Job: to join the foot of a gantry's vertical ram to the crossbeam of a crucible clamp. Datum: the ram's axis at the joint face; x along the crossbeam.

- Above: the ram, a 200 x 150 mm steel tube with a 6 mm wall, welded on. Its guide rails set the true vertical.
- Below: a machined steel pad with eight M12 threads at x = ±60 and ±120, y = ±95, and two 8 mm dowels at x = ±122, y = -20. Screws enter from above.
- A gear unit with a 130 x 100 mm flange stands on the pad and rises into the ram. The motor on top of it goes in with it, and has two plugs that reach out to y = 59.
- Hanging load: about 4 kN.
- When the carriage hits its end buffer, about 3.7 kN m along x.
- The clamp must hang square to the rails, and return to its place after removal.
- 12 a year.

The joint face has to be square to the rails, and welding would pull it out. So the flange is laser-cut from S235 plate with stock on its face, welded to the ram, stress-relieved and only then milled square to the rail seats, to a finished 20 mm. Its dowel holes are reamed together with the pad below, which lets the clamp return to its place.

The outline of 280 x 230 mm leaves 20 mm outside the screw centres. At y = ±95 the screws stand 20 mm clear of the tube wall, enough for an 18 mm head beside the weld.

If the joint tips about its end edge, 3.7 kN m and the hanging load pull the outermost screws with about 4.7 kN each, which is little for M12.

A 150 x 120 mm window clears the gear unit's flange by 10 mm all round. The motor's plugs clear the window's edge by only 1 mm, so the clamp is held 10 mm toward -y while they pass, and then brought back to the middle. The joint face is masked when the rest is painted.

The part in OpenSCAD (millimetres):

```openscad
// Ram flange.

$fn = 96;

clear_12 = 13.5;  // ISO 273
dowel_d = 8;  // ISO 2338

w = 280;
d = 230;
t = 20;
bolt_x = [60, 120];
bolt_y = 95;
dowel_x = 122;
dowel_y = -20;
window = [150, 120];

both = [1, -1];
eps = 0.01;

ram_bolts = [for (x = bolt_x, i = both, j = both) [i * x, j * bolt_y]];
ram_dowels = [for (s = both) [s * dowel_x, dowel_y]];

module rectangle_rounded(size, r) {
    offset(r = r)
        square([size[0] - 2 * r, size[1] - 2 * r], center = true);
}

// Through holes at points
module drill(points, d) {
    for (p = points)
        translate([p[0], p[1], -eps])
            cylinder(d = d, h = t + 2 * eps);
}

difference() {
    linear_extrude(height = t)
        difference() {
            rectangle_rounded([w, d], 8);
            rectangle_rounded(window, 12);
        }
    drill(ram_bolts, clear_12);
    drill(ram_dowels, dowel_d);
}
```
